- Job: carries a robot arm on the welded steel frame of a driverless vehicle.
- Datum: the arm's upright axis on the part's top face; x across the vehicle, y along it.
- Arm foot, on top: 210 x 206 mm, four M10 screws on a 170 mm square, reaching 16 mm below the face. Two 8 mm dowels at (-64, 91) and (64, -91), 9 mm deep.
- Sheet tray round the foot, on the same face: M5 screws at (±120, ±60), reaching 6.5 mm down.
- Frame, underneath: two level 40 x 40 mm tubes along x, centre lines at y = ±110, running past on both sides.
- Earth lead from below: M6 at (120, 0).
- Load: arm and payload 58 kg; up to 950 N·m of tilt in any direction and 433 N·m of twist.
- Indoors, dry. 100 a year.

The tilt sets the thickness. Over a diagonal of the screw square one M10 takes 950 / 0.24 = 4.0 kN, so I want a long thread in steel. A 20 mm S235 plate gives the screw its full 16 mm, 1.6 diameters, without a loose nut below.

The foot's screw rows lie at y = ±85, just inside the tubes' inner faces at ±90. The load therefore enters the tubes almost directly, and the through threads just miss them. The plate is 270 x 280 mm. Along y it overhangs the tubes by 10 mm on each side, which gives a fillet weld its corner.

The outline is cut by laser. Welding would pull finished holes out of place, so the foot's threads and dowel holes are drilled, tapped and reamed in a jig afterwards. The dowel holes lie at y = ±91, 5 mm over the tubes; if they went right through, drill and reamer would cut into the tubes' corners. So they are blind, drilled 15 mm deep and reamed for 12 mm, which still takes the dowels' 9 mm. The tray's M5 threads are blind, 10 mm deep; the earth screw's M6 goes through.

CAD program (CadQuery, mm):

```python
"""Arm plate. Its underside lies on z = 0; the top face, where the brief has its datum, is at z = 20."""

import cadquery as cq

PITCH = {3: 0.5, 4: 0.7, 5: 0.8, 6: 1, 8: 1.25, 10: 1.5}

FOOT_BOLTS = 170
FOOT_DOWELS = [(-64, 91), (64, -91)]  # the second centres the foot, the first clocks it in a slot
ARM_PLATE = 270
ARM_PLATE_T = 20
WELL_SCREWS, EARTH_AT = (240, 120), (120, 0)
radius = 10

result = (
    cq.Workplane("XY")
    .box(ARM_PLATE, ARM_PLATE + 10, ARM_PLATE_T, centered=(True, True, False))
    .edges("|Z")
    .fillet(radius)
    .faces(">Z")
    .workplane(origin=(0, 0, ARM_PLATE_T))
    # foot bolts, tapped through
    .rarray(FOOT_BOLTS, FOOT_BOLTS, 2, 2)
    .hole(10)
    # reamed
    .pushPoints(FOOT_DOWELS)
    .hole(8, 12)  # blind, as they lie over the tubes; the drill goes 15 deep, which isn't drawn
    # well screws, tapped: the core hole runs two pitches past the thread
    .rarray(*WELL_SCREWS, 2, 2)
    .cboreHole(5 - PITCH[5], 5, 10, 10 + 2 * PITCH[5])
    # earth screw, tapped through
    .pushPoints([EARTH_AT])
    .hole(6)
)
```
